This wall keeps wash water and dough scraps, which fall into the front of a machine's base, away from the mains electrics behind. Origin: middle of the width, the floor's top, the wall's rear face.

- Stainless side walls stand 497.6 mm apart inside. Each is free of openings and nuts from 30 in front of the origin to 4 behind.
- The deck's underside is 194.8 above the floor. Foam strips 6 wide and 5 thick lie on the floor and under the deck, and seal when pressed by a third.
- An M12 cable gland passes at x = −200, 153 up.
- Two M12 proximity switches look forward at x = −130 and 221, both 99.5 up.

It carries only those. We build 300 a year.

Water decides the material: 1 mm stainless 304, which also welds to the stainless side walls. The wall bears no load, so it can be thin.

It is laser cut and folded into a shallow channel. The 14 mm flanges at the ends turn forward, where each side wall has 30 mm free, and give the spot welds a face.

Top and bottom edges aren't fixed. The sheet stops 3.3 mm short of floor and deck, so each 5 mm strip is pressed by a third. That makes the wall 194.8 − 6.6 = 188.2 high, and the deck can still be lifted off.

Gland and switches get 12.3 mm holes, and nothing else pierces the wall. The switches are held by their own lock nuts, which also set how far they reach.

Welds and nuts alone would let water creep through in four places: between the spot welds at each end, and along the thread of each switch, as plain lock nuts don't seal. So neutral silicone shuts all four. After welding, a bead fills the 2.5 mm groove behind each end's fold over the full 188.2 mm, flush with the sheet's edges, so that it meets both strips. Each switch gets a ring round its thread, against the wall's front, and the front nut squeezes it into thread and hole. A switch that is moved or changed later needs a new ring.

CAD program (CadQuery, mm):

```python
"""Bulkhead."""

import cadquery as cq

BASE_W = 500
FOOT_H = 12
DECK_Z = 238
TRAVERSE_RANGE = (-233, 20)
THIN = 1
SKIN = 1.2
SHEET = 2
UPRIGHT_T = 3
PLATE = 5
BEND_R = {THIN: 1.5, SKIN: 1.5, SHEET: 2.5, UPRIGHT_T: 4, PLATE: 5}
ANGLE = 25
ANGLE_T = 3
INNER_X, FRAME_Z = BASE_W / 2 - SKIN, FOOT_H + ANGLE_T + ANGLE
FLOOR_Z = FRAME_Z + SHEET
WALL_FLANGE = 14
BULKHEAD_WAY = (-200, 195)
SMALL_GLAND = 12
STRIP_GAP = 3.3
SENSOR_D = 12
TRAVERSE_Z = 120
BLOCK_H = 19
TABLE, TABLE_X, TABLE_Z = (110, 180, 5), 152, TRAVERSE_Z + BLOCK_H
END_SENSORS = [(TABLE_X + run + way * (TABLE[0] - SENSOR_D) / 2, TABLE_Z + PLATE / 2) for run, way in zip(TRAVERSE_RANGE, (-1, 1))]  # x and height of the switches; they see the rear edge of a table that slides from side to side in front of the wall


def cross_wall(t, low, high):
    """A wall across the floor, with a flange against each side of the casing."""
    return (
        cq.Workplane("XY", origin=(0, 0, low))
        .polyline([
            (INNER_X, -WALL_FLANGE),
            (INNER_X, 0),
            (-INNER_X, 0),
            (-INNER_X, -WALL_FLANGE),
            (-INNER_X + t, -WALL_FLANGE),
            (-INNER_X + t, -t),
            (INNER_X - t, -t),
            (INNER_X - t, -WALL_FLANGE),
        ])
        .close()
        .extrude(high - low)
        .edges("|Z and >>Y[-2]")
        .fillet(BEND_R[t])
        .edges("|Z and >Y")
        .fillet(BEND_R[t] + t)
    )


def shifted(spots, x, y):
    return [(a + x, b + y) for a, b in spots]


front = cq.Workplane("XZ", origin=(0, -THIN, 0))

bulkhead = (
    cross_wall(THIN, STRIP_GAP, DECK_Z - SKIN - STRIP_GAP - FLOOR_Z)  # once welded in, neutral silicone fills the groove behind each fold
    .copyWorkplane(front)
    .pushPoints(shifted([BULKHEAD_WAY], 0, -FLOOR_Z))
    .hole(SMALL_GLAND + 0.3, THIN)
    .copyWorkplane(front)
    .pushPoints(shifted(END_SENSORS, 0, -FLOOR_Z))
    .hole(SENSOR_D + 0.3, THIN)  # sealed with neutral silicone round the thread, under the front nut
)

result = bulkhead
```
